A four-pole 20 A breaker builds each pole between two halves; this half seats the mechanism, keeps 400 V in (5.5 mm through air, 6.3 mm over surfaces) and hooks onto a 35 mm rail with 1 mm lips. Below the rail the two halves guide a catch 13 mm wide, which slides 2 mm, and hold its 4 × 9 mm spring. Given as (up, out) in millimetres from the middle of the rail's face, it meets 2.5 mm axles at (8, 48) and (-9, 57), tie rods that swing 28° and 38° at 8 and 8.7 mm from the first, 2 mm rivets at (±26.5, 39.8) and (±38.3, 4.2), the other half's 4 × 3.5 mm spigots round the front rivets, that half's 1 mm lip, which reaches 4 mm into this one from (-29, 1.6) to (0, 2.6) and screens the joint between arc runner and rail, wire clamps at ±35, and seven arc plates 11 × 15 × 1 mm from (-23, 5.5) at 2.3 mm pitch. Poles stand 18 mm apart, with room from -64 to 43 up and to 65 out; faults reach 6 kA, and 8,000 pieces are needed a year.

Half a pole is 9 mm wide. Split at the pole's middle, the case is an open tray into which the mechanism is laid. Wire mouths, screw holes and the arc's vent are half-holes in the joint face, so they need no side cores. Draft is 0.6°.

Moulded PA6 with 30% glass insulates and is stiff enough to hold the axles; the V0 grade suits a case with an arc inside. The side wall is 1.3 mm thick and the edge walls 1.5 mm.

- **Axles:** hexagonal seats, 2.47 mm across flats. The flats give way to the pressed 2.5 mm rod, and the wall is not stretched.
- **Tie rods:** they swing in windows through the wall, and the end of the first one's window stops the levers at open.
- **Arc plates:** ribs with 1.1 mm slots hold their edges.
- **Front rivets:** sockets 4.1 mm wide and 3.7 mm deep take the spigots, which lengthen the surface path through the joint to the rivets.

CAD program (FreeCAD, mm):

```python
"""Pole cover."""

import math

import FreeCAD as App
import Part
from FreeCAD import Vector

rail_w = 35
foot_recess = 35.3
foot_slot = 1.2
foot_d = 5
foot_rib = 2
hook_reach = 1.5
catch_w = 10
catch_nose = 13
catch_flange = 1.8
catch_play = 0.2
catch_lip, catch_post = (23.3, 28.8), (2.4, 2.8)
catch_spring_y = 21.8
catch_spring_l = 9
cage_w = 10
cage_l = 8
module, module_h, nose_h, shoulder_z, nose_z = 18, 85, 45, 44, 64
module_screw_y = 35
mouth_w = 7
toggle_y, toggle_z, toggle_r, toggle_reach, toggle_w, toggle_t, toggle_throw = -9, 57, 8, 16, 9, 3, 66
toggle_w = 3 if toggle_w == toggle_t else toggle_w
toggle_at = (toggle_y, toggle_z)
contact_w = 6
pole_t, pole_in, pole_seat, pole_screw_hole = 1.5, 7.7, 4.2, 5.5  # walls; from a pole's middle to its sides and to the tops of its ribs
pole_plate_z = 25
pole_plate_t = 1.5
pole_plate_top = pole_plate_z + pole_plate_t
cell_y, cell_z = module_screw_y - cage_l / 2 - 0.3, 14  # the inner corner of a terminal's cell
bay_y = cell_y - pole_t
band_w, band_t = 11, 1.2  # the strip of fixed contact, yoke and arc runner
rivet_ats, rivet_d, rivet_head = [(s * y, z) for y, z in ((26.5, 39.8), (38.3, 4.2)) for s in (1, -1)], 2, (3.5, 1.2)
rod_d = 2.5
rod_grip = 0.03
pivot = (8, 48)
link_seat, arm_pin, trip_pin = (0, 7.5), (0, -8), (6.8, 5.5)  # from the pivot, when the contacts just meet
crank_r = 5.5
crank_off = 52
link_l = 12.8
toggle_reset = 6
arm_t = 1.5
lever_t = 3
lever_gap = 0.2
latch_turn = 10
lever_x = arm_t / 2 + lever_gap
main_spring_d = 4.5
main_spring_at = (-9, 44)
toggle_hub = (5, 6.9)
solenoid_at = (-2, 33.5)
former_l = 19.3
pole_contact_y = solenoid_at[0] + band_t
chute_y = -23
chute_l = 15
chute_t = 1
chute_zs = [5.5 + 2.3 * k for k in range(7)]
runner_z = 4.3
seam_spigot = (4, 3.5)
bimetal_y = 19
bimetal_t = 0.8
adjuster_z = 9.5
adjuster_nut_y = 25.2
deck_z, deck_t, deck_ys = 39.5, 1.5, (-20.5, -1)
deck_top = deck_z + deck_t
least_draft = 0.6  # degrees, in bores and on ribs


def spot(u, v, axis, at):
    """A point on the plane square to an axis: (y, z) for X, (x, z) for Y, (x, y) for Z."""
    return {"X": Vector(at, u, v), "Y": Vector(u, at, v), "Z": Vector(u, v, at)}[axis]


def outline(points, axis, at):
    """A polygon; a third number rounds that corner."""
    corners = [spot(p[0], p[1], axis, at) for p in points]
    runs = []  # where each corner starts and ends, and its arc
    for i, p in enumerate(points):
        corner = corners[i]
        if len(p) == 3:
            back = (corners[i - 1] - corner).normalize()
            ahead = (corners[(i + 1) % len(corners)] - corner).normalize()
            half_angle = back.getAngle(ahead) / 2
            inward = (back + ahead).normalize()
            first = corner + back * (p[2] / math.tan(half_angle))
            last = corner + ahead * (p[2] / math.tan(half_angle))
            middle = corner + inward * (p[2] / math.sin(half_angle) - p[2])
            runs.append((first, last, Part.Arc(first, middle, last).toShape()))
        else:
            runs.append((corner, corner, None))
    edges = []
    for (_, last, arc), (first, _, _) in zip(runs, runs[1:] + runs[:1]):
        if arc:
            edges.append(arc)
        edges.append(Part.LineSegment(last, first).toShape())
    return Part.Wire(edges)


def inset(points, d):
    """A counterclockwise polygon with its sides moved in by d; rounded corners keep their centres."""
    moved = []
    for before, (u, v, *r), after in zip(points[-1:] + points[:-1], points, points[1:] + points[:1]):
        a = math.atan2(v - before[1], u - before[0])
        b = math.atan2(after[1] - v, after[0] - u)
        k = d / (1 + math.cos(b - a))
        radius = [r[0] - math.copysign(d, math.sin(b - a))] if r else []
        moved.append((u - k * (math.sin(a) + math.sin(b)), v + k * (math.cos(a) + math.cos(b)), *radius))
    return moved


def prism(points, axis, start, end, draft=0):
    """With draft, in degrees, it narrows toward end."""
    root = outline(points, axis, start)
    if draft:
        tip = inset(points, abs(end - start) * math.tan(math.radians(draft)))
        return Part.makeLoft([root, outline(tip, axis, end)], True, True)
    return Part.Face(root).extrude(spot(0, 0, axis, end - start))


def rods(d, start, end, at, axis="X", draft=0):
    length, along = abs(end - start), spot(0, 0, axis, math.copysign(1, end - start))
    if draft:
        tip_r = d / 2 - length * math.tan(math.radians(draft))
        return [Part.makeCone(d / 2, tip_r, length, spot(u, v, axis, start), along) for u, v in at]
    return [Part.makeCylinder(d / 2, length, spot(u, v, axis, start), along) for u, v in at]


def pads(w, h, start, end, at, axis="X", r=0, draft=0):
    rounding = (r,) if r else ()
    signs = ((-1, -1), (1, -1), (1, 1), (-1, 1))
    return [prism([(u + a * w / 2, v + b * h / 2, *rounding) for a, b in signs], axis, start, end, draft) for u, v in at]


def polar(r, angle, centre=(0, 0)):
    return centre[0] + r * math.cos(math.radians(angle)), centre[1] + r * math.sin(math.radians(angle))


def symmetric(points):
    return points + [(-u, v, *r) for u, v, *r in points][::-1]


def swung(points, angle, centre=(0, 0)):
    """Points turned about the origin, which then goes to centre."""
    return [(*polar(math.hypot(u, v), math.degrees(math.atan2(v, u)) + angle, centre), *r) for u, v, *r in points]


catch_guide, catch_guide_end = catch_nose / 2 + catch_play, catch_lip[1] + foot_rib
catch_posts = [(1.5, 1.25 - catch_spring_y), (2.8, -catch_spring_y - catch_spring_l - 1.4)]  # length and place


def module_outline():
    return symmetric([(module_h / 2, 0), (module_h / 2, shoulder_z, 2), (nose_h / 2, shoulder_z), (nose_h / 2, nose_z, 1.5)])


def toggle_arm(angle, reach):
    """An arm out of the toggle's pivot, in y and z; the angle is upward from straight out."""
    roots = [polar(toggle_t / 2, -angle + turn, toggle_at) for turn in (0, 180)]
    return [roots[0], polar(reach, 90 - angle, roots[0]), polar(reach, 90 - angle, roots[1]), roots[1]]


def toggle_seat(spare=0):
    """Room for a toggle: its arm stops on the ends of the slot. Spare degrees past off let it draw the link home to reset the latch."""
    up, down = toggle_arm(toggle_throw / 2, toggle_reach), toggle_arm(-toggle_throw / 2 - spare, toggle_reach)
    span = -toggle_w / 2 - 0.2, toggle_w / 2 + 0.2
    return rods(2 * toggle_r + 0.4, *span, [toggle_at]) + [prism([*up[:2], *down[2:]], "X", *span)]


def lever_angle(crank):
    """How far the contact lever stands open, with the toggle's crank at this angle."""
    y, z = (a - b for a, b in zip(polar(crank_r, crank, toggle_at), pivot))
    reach, arm = math.hypot(y, z), link_seat[1]
    return math.degrees(math.atan2(z, y) - math.acos((reach ** 2 + arm ** 2 - link_l ** 2) / (2 * reach * arm))) - 90


lever_off, lever_on = lever_angle(crank_off), lever_angle(crank_off - toggle_throw)  # at on, the crank is 13 degrees past centre
bracket_y = bimetal_y + bimetal_t
pole_contact_line = [(chute_y, 21.6), (pole_contact_y, 21.6), (pole_contact_y, 31)]
pole_mouth = mouth_w + 0.4, pole_plate_top - cell_z - 0.1
pole_mouth_z = pole_plate_top - pole_mouth[1] / 2


def rod_window(pin, start, end, spare):
    """A slot for a rod that swings about the pivot between two angles, with so much to spare at the second."""
    ends = [swung([pin], angle, pivot)[0] for angle in (start, end)]
    r = rod_d / 2 + 0.6
    heading = math.degrees(math.atan2(ends[1][1] - ends[0][1], ends[1][0] - ends[0][0]))
    return [*swung([(-r, r, 1), (-r, -r, 1)], heading, ends[0]), *swung([(rod_d / 2 + spare, -r, 1), (rod_d / 2 + spare, r, 1)], heading, ends[1])]


def rod_seats(end, *spots):
    """Hexagonal: the flats give way to the pressed rod, and the wall is not stretched."""
    return [prism([polar((rod_d - rod_grip) / math.sqrt(3), 60 * k, at) for k in range(6)], "X", 0, end) for at in spots]


def pole_half():
    """The right half: a cell for each terminal, and between them the bay of mechanism, solenoid and arc chute."""
    t, w, draft, edge = pole_t, module / 2, least_draft, foot_recess / 2
    end, roof, nose = module_h / 2 - t, shoulder_z - t, nose_h / 2 - t
    spring_y, spring_z = main_spring_at

    half = prism(module_outline(), "X", 0, w, draft)
    bay = symmetric([(end, t), (end, cell_z - t, 0.5), (bay_y, cell_z - t, 1), (bay_y, roof), (nose, roof, 1), (nose, nose_z - t, 0.5)])
    half = half.cut([prism(bay, "X", 0, pole_in, draft)]
                    + pads(end - cell_y, roof - cell_z, 0, pole_in, [(s * (end + cell_y) / 2, (roof + cell_z) / 2) for s in (1, -1)], r=0.5, draft=draft))

    ribs = pads(5.8, 5.8, pole_in, 0, rivet_ats, r=0.6, draft=draft)
    ribs += rods(rod_d + 3, pole_in, lever_x + lever_t + lever_gap, [pivot], draft=draft)
    ribs += rods(rod_d + 5, pole_in, toggle_hub[1] + lever_gap, [toggle_at], draft=draft)
    over = spring_z + main_spring_d / 2 + 0.15
    shelf = [(-nose - 3, deck_z), (deck_ys[1], deck_z), (deck_ys[1], deck_top), (spring_y + 2, deck_top), (spring_y, deck_top + 0.6), (spring_y, over), (spring_y + 2, over),
             (spring_y + 2, over + t), (spring_y - t, over + t), (spring_y - t, deck_top), (-nose - 3, deck_top)]
    ribs.append(prism(shelf, "X", pole_in, 0, draft))  # seats the main spring, and parts it from the coil
    ribs += pads(2.5, over - deck_z, pole_in, over - spring_z, [(spring_y + 0.7, (over + deck_top) / 2)], draft=draft)
    ribs += pads(t, 8, pole_in, 0, [(solenoid_at[0] - band_t - former_l - 0.1 - t / 2, solenoid_at[1] + 1)], draft=draft)  # backs the coil former
    ribs += pads(end - bay_y, t, pole_in, pole_seat, [(s * (end + cell_y) / 2, z) for s in (1, -1) for z in (19, 27)], draft=draft)  # the cages' guides
    half = half.fuse(ribs).removeSplitter()
    half = half.cut(pads(cage_l + 0.3, 16, 0, cage_w / 2 + 0.15, [(s * module_screw_y, 23) for s in (1, -1)]))

    combs = []
    for y, top in ((chute_y, pole_plate_top + t), (chute_y + chute_l, 24.2)):  # combs for the arc plates and the strips
        combs += pads(2.4, top - t / 2, pole_in, pole_seat, [(y, (top + t / 2) / 2)], draft=draft)
    half = half.fuse(combs).removeSplitter()
    grip = band_w / 2 + 0.05
    half = half.cut(pads(chute_l + 0.1, chute_t + 0.1, 0, grip, [(chute_y + chute_l / 2, z + chute_t / 2) for z in chute_zs]))
    half = half.cut(pads(2 * chute_l, band_t + 0.1, 0, grip, [(chute_y + chute_l, z) for z in (runner_z - band_t / 2, pole_contact_line[0][1] + band_t / 2)]))
    half = half.cut(pads(2 * bay_y, pole_plate_t + 0.1, 0, grip, [(0, pole_plate_z + pole_plate_t / 2)]))
    half = half.cut(pads(2 * module_screw_y, pole_plate_t + 0.1, 0, contact_w / 2 + 0.05, [(0, pole_plate_z + pole_plate_t / 2)]))

    half = half.fuse(pads(5.4, 8.4, pole_in, 0, [(adjuster_nut_y, adjuster_z)], r=1, draft=draft)).removeSplitter()
    half = half.cut(pads(2.55, 5.65, 0, pole_in, [(adjuster_nut_y, adjuster_z)], draft=draft))  # nut M3
    half = half.cut(rods(3.4, bracket_y, module_h / 2, [(0, adjuster_z)], "Y"))
    half = half.cut(pads(10, 3, -end + 1, -module_h / 2, [(0, 10)], "Y"))  # the arc chute's vent
    for s in (1, -1):
        half = half.cut(pads(*pole_mouth, s * (end - 0.8), s * module_h / 2, [(0, pole_mouth_z)], "Y"))
    half = half.cut(rods(pole_screw_hole, roof - 1, shoulder_z, [(0, s * module_screw_y) for s in (1, -1)], "Z"))
    half = half.cut(toggle_seat(toggle_reset))
    half = half.cut(rod_seats(w, pivot, toggle_at))
    half = half.cut(prism(rod_window(arm_pin, lever_on, lever_off, 0), "X", 0, w))  # its end is the levers' open stop
    half = half.cut(prism(rod_window(trip_pin, lever_on, lever_off + latch_turn, 0.6), "X", 0, w))
    half = half.cut(rods(rivet_d + 0.1, 0, w, rivet_ats))
    half = half.cut(rods(rivet_head[0] + 0.3, w, w - t, rivet_ats))

    tip, lip = rail_w / 2 - hook_reach, catch_w / 2 + catch_play  # DIN foot
    foot = [prism([(edge, 0.5), (edge, -foot_slot), (tip, -foot_slot), (tip, -foot_slot - 1.2), (edge, -foot_d + 1), (edge + foot_rib, -foot_d + 1), (edge + foot_rib, 0.5)],
                  "X", 0, w, draft)]
    foot += pads(catch_guide_end - edge, foot_d + 0.5, catch_guide, w, [(-(catch_guide_end + edge) / 2, (0.5 - foot_d) / 2)])
    foot += pads(catch_lip[1] - catch_lip[0], foot_rib, lip, catch_guide, [(-sum(catch_lip) / 2, -catch_flange - 0.1 - foot_rib / 2)])
    for length, y in catch_posts:
        foot += pads(length, catch_post[1] + 0.5, 0, catch_post[0] / 2, [(y, (0.5 - catch_post[1]) / 2)])
    half = half.fuse(foot).removeSplitter()
    half = half.cut(pads(catch_posts[0][0], catch_post[1] + 0.1, catch_guide, w, [(catch_posts[0][1], (0.1 - catch_post[1]) / 2)]))
    return half.removeSplitter()


cover = pole_half().mirror(Vector(0, 0, 0), Vector(1, 0, 0))
result = cover.cut(rods(seam_spigot[0] + 0.1, 0, -seam_spigot[1] - 0.2, rivet_ats[:2], draft=least_draft))
Part.show(result)
```
